This is the floor of an outdoor air-conditioner unit. Measure x right from the middle, y back from the front face, z up from the wall bracket (mm).

- Two foot rails carry it on flat tops about 25 wide at x = ±285, z = 18.
- Panels enclose it, with inner faces at x = ±388.4, y = 0.8 and y = 288.4. M4 screws enter at z = 31.5: front x = -328, 55, 328; left y = 70, 240; right y = 110; rear x = 240.
- Brackets bolt down with M5 at (157, 80), (157, 200), (-153, 151), (-43, 151), (367, 205) and (367, 255).
- An 8.5 kg compressor stands on three M8 studs, evenly spaced 75 from (272, 85), one straight behind.
- A coil 22 thick stands on the floor at its two ends and on a 40 × 22 rubber pad, glued down at (-285, 267). It drips meltwater along y = 267 from x = 170 to -306, then along x = -367 forward to y = 87. The water must run out by itself.
- Outdoor use; 200,000 a year.

The pan must be stiff, hold screws on all sides and drain. I draw it from 1 mm electrogalvanised DC01 steel, since bare steel would soon rust under the powder where water stands, and powder coat it once the rails and studs are welded on. The wall rises to z = 42, high enough for the screw row.

The drip line crosses the left rail, where the floor must stay flat for welding and for the coil's pad. So there are two gutters, 426 × 52 and 196 × 76 mm, one on each side of it. Each falls 0.5°, which is 3.7 and 1.7 mm over its length, to a 20 mm drain near its low end. The flat strip between them has no fall and keeps a film of water.

Two raised ribs, 380 × 34 × 3 mm, stiffen the open floor at the front.

The side screws need thread, but a collar drawn sideways would lock the pan in its die. The walls get 5.4 mm holes for clinch nuts instead. The bracket studs press into 5 mm holes.

The model, in FreeCAD:

```python
"""Base pan."""

import math
import FreeCAD as App
import Part
from FreeCAD import Vector

W = 780
CORNER = 12
D = 290
T = 0.8
PAN_T = 1
PAN_Z, PAN_RIM, PAN_R = 18, 42, 4
SIDE, BACK = W / 2 - T, D - T  # outer faces of the side panels
LOW_Z = 31.5  # screw row
GUTTERS = ((-45, 261, 180, 426, 52), (-347, 188, 90, 196, 76))  # under the coil's legs: x, y, the way that it falls, length, width
GUTTER_DEPTH, GUTTER_FALL, DRAIN_D, DRAIN_INSET = 5, 0.5, 20, 30
FAN_X = -98
SUPPORT_Y = 165
PARTITION_X = 170
VALVE_X = 381
VALVE_Y = 230
SCREW_L = 10
CLINCH_HOLE = 5.4
M5 = 5

X, Y, Z = Vector(1, 0, 0), Vector(0, 1, 0), Vector(0, 0, 1)


def pair(middle, pitch):
    return middle - pitch / 2, middle + pitch / 2


GUTTER_PLANES = [App.Placement(Vector(x, y, PAN_Z + 2), App.Rotation(way, GUTTER_FALL, 180)) for x, y, way, length, width in GUTTERS]
DRAINS = [plane.multVec(Vector(length / 2 - DRAIN_INSET, 0, 0)) for plane, (x, y, way, length, width) in zip(GUTTER_PLANES, GUTTERS)]
NUTS = [  # M5, on studs that are flush with the pan's underside
    *[(PARTITION_X - 13, y) for y in (80, 200)],
    *[(x, SUPPORT_Y - 14) for x in pair(FAN_X, 110)],
    *[(VALVE_X - 14, y) for y in pair(VALVE_Y, 50)],
]


def prism(points, direction):
    return Part.Face(Part.makePolygon(points + points[:1])).extrude(direction)


def emboss(plane, length, width, corner, rise, slope, inset):
    """A raised field whose walls climb at slope; inset gives the face that far under the skin."""
    back = inset * math.tan(math.radians(slope / 2))
    x, y = length / 2 - corner, width / 2 - corner  # centres of the corners
    r1 = corner - back
    r2 = r1 - rise / math.tan(math.radians(slope))
    z1, z2 = -inset, rise - inset
    along = prism(
        [Vector(-x, -y - r1, z1), Vector(-x, y + r1, z1), Vector(-x, y + r2, z2), Vector(-x, -y - r2, z2)],
        Vector(2 * x, 0, 0),
    )
    across = prism(
        [Vector(-x - r1, -y, z1), Vector(x + r1, -y, z1), Vector(x + r2, -y, z2), Vector(-x - r2, -y, z2)],
        Vector(0, 2 * y, 0),
    )
    corners = []
    for i, (cx, cy) in enumerate(((x, y), (-x, y), (-x, -y), (x, -y))):
        centre = Vector(cx, cy, z1)
        cone = Part.makeCone(r1, r2, rise, centre, Z, 90)
        cone.rotate(centre, Z, 90 * i)
        corners.append(cone)
    field = along.multiFuse([across] + corners).removeSplitter()
    field.Placement = plane
    return field


def pan_form(inset):
    """The pan's front wall lies behind the front panel, its other walls behind the side panels"""
    form = Part.makeBox(
        2 * (SIDE - T - inset),
        BACK - 2 * T - 2 * inset,
        PAN_RIM - PAN_Z,
        Vector(-(SIDE - T - inset), T + inset, PAN_Z + inset),
    )
    uprights = [e for e in form.Edges if abs(e.Vertexes[0].Z - e.Vertexes[1].Z) > 1]
    form = form.makeFillet(CORNER - T - inset, uprights)
    floor = min(form.Faces, key=lambda f: f.CenterOfMass.z)
    form = form.makeFillet(PAN_R - inset, floor.Edges)
    for y in (45, 105):  # ribs
        rib = App.Placement(Vector(-60, y, PAN_Z), App.Rotation())
        form = form.cut(emboss(rib, 380, 34, 12, 3, 30, -inset))
    for plane, (x, y, way, length, width) in zip(GUTTER_PLANES, GUTTERS):
        form = form.fuse(emboss(plane, length, width, 18, GUTTER_DEPTH + 2, 35, inset))
    return form.removeSplitter()


pan = pan_form(0).cut(pan_form(PAN_T))

drains = [Part.makeCylinder(DRAIN_D / 2, PAN_RIM, Vector(p.x, p.y, 0)) for p in DRAINS]
studs = [Part.makeCylinder(M5 / 2, PAN_RIM, Vector(x, y, 0)) for x, y in NUTS]

# clinch nuts in the walls
front = [Part.makeCylinder(CLINCH_HOLE / 2, SCREW_L, Vector(x, 0, LOW_Z), Y) for x in (-328, 55, 328)]
rear = [Part.makeCylinder(CLINCH_HOLE / 2, SCREW_L, Vector(240, BACK, LOW_Z), -Y)]
left = [Part.makeCylinder(CLINCH_HOLE / 2, SCREW_L, Vector(-SIDE, y, LOW_Z), X) for y in (70, 240)]
right = [Part.makeCylinder(CLINCH_HOLE / 2, SCREW_L, Vector(SIDE, 110, LOW_Z), -X)]

result = pan.cut(drains + front + rear + left + right + studs).removeSplitter()
Part.show(result)
```
